Three planet pins stand in a carrier plate. Their far ends need tying together so that they don't lean under load. Design that tie.

Datum: the axis, with z = 0 on the end faces of the carrier's three posts, which lie between the planets from radius 10.3 to 12. The pins are 5 h5 with 0.3 chamfers at their ends, on 14.4 radius at 0, 120 and 240°, and stand 2 beyond the post ends, down to z −2. Each planet turns with a shim washer 10 across at its end, which runs against your part.

Fixed parts are close. A boss 19.6 across reaches through the middle, the ring gear's teeth leave 42.2 inside, and a cap lies at z −2.7.

At peak each pin carries 430 N along its circle, all three the same way round. It acts at the planet's middle, 4.4 from the carrier plate and 4.4 from the post ends. The carrier turns at up to 420 rpm in grease. We need 1,000 a year.

The tie takes no share of the 430 N: all three pins push it the same way round, and the posts' plain ends don't stop it turning. The carrier plate bears the full load. Even untied, a pin would bend only 5 µm at the post ends: 430 × 4.4² × (3 × 8.8 − 4.4) / (6 × 210,000 × 30.7). The tie keeps the pins' ends square, which puts at most 430 × 4.4² / (2 × 8.8) = 473 N mm into each hole. Over the 1.44 mm of seat between the hole's lead-in and the pin's chamfer, that is 6 × 473 / (5 × 1.44²) = 274 MPa at the edges, under the 340 MPa or so at which normalised C45 yields. Accuracy matters more, because a pin hole that is off tilts its planet. So this is a flat plate of C45, laser-cut from 2 mm sheet, with the holes reamed while it is clamped on its own carrier. The two stay a pair.

At 2 thick the pins end flush, and 0.7 remains to the cap. The holes are 4.98, a press fit of 0.02, with a lead-in on the side where the pins enter. Pressed home on the posts, the plate fixes the planets' end play without a spacer.

The bore is 20.6, 0.5 clear of the boss all round, and leaves 1.6 of metal inside each hole. The outside is 40, about 1.1 clear of the ring gear. Between the pins, three scallops of 13 radius cut away metal that carries nothing.

CAD program (CadQuery, mm):

```python
"""First back plate; z = 0 on its face toward the cap, which is z = -2 in the brief. Its top lies on the posts."""

import cadquery as cq

PIN_PRESS = 0.02  # pin holes are reamed so much under size
FINE_M = 0.6
FINE_SUN = 24
FINE_PLANET = 24
FINE_ORBIT = FINE_M * (FINE_SUN + FINE_PLANET) / 2
PLANETS_1 = 3
FINE_PIN = 5
CARRIER_D, BACK_PLATE_T = 40, 2
BACK_1_BORE = 20.6
SCALLOP = (25.5, 13)


def press_holes(body, d):
    """Holes along -z for pressed pins, with their lead-ins."""
    return (
        body.faces(">Z")
        .workplane(origin=(0, 0, 0))
        .polarArray(FINE_ORBIT, 0, 360, PLANETS_1)
        .cskHole(d - PIN_PRESS, d + 0.5, 90)
    )


def scallops():
    return (
        cq.Workplane("XY")
        .polarArray(SCALLOP[0], 180 / PLANETS_1, 360, PLANETS_1)
        .circle(SCALLOP[1])
        .extrude(BACK_PLATE_T)
    )


plate = (
    cq.Workplane("XY")
    .circle(CARRIER_D / 2)
    .circle(BACK_1_BORE / 2)
    .extrude(BACK_PLATE_T)
    .cut(scallops())
)

result = press_holes(plate, FINE_PIN)
```
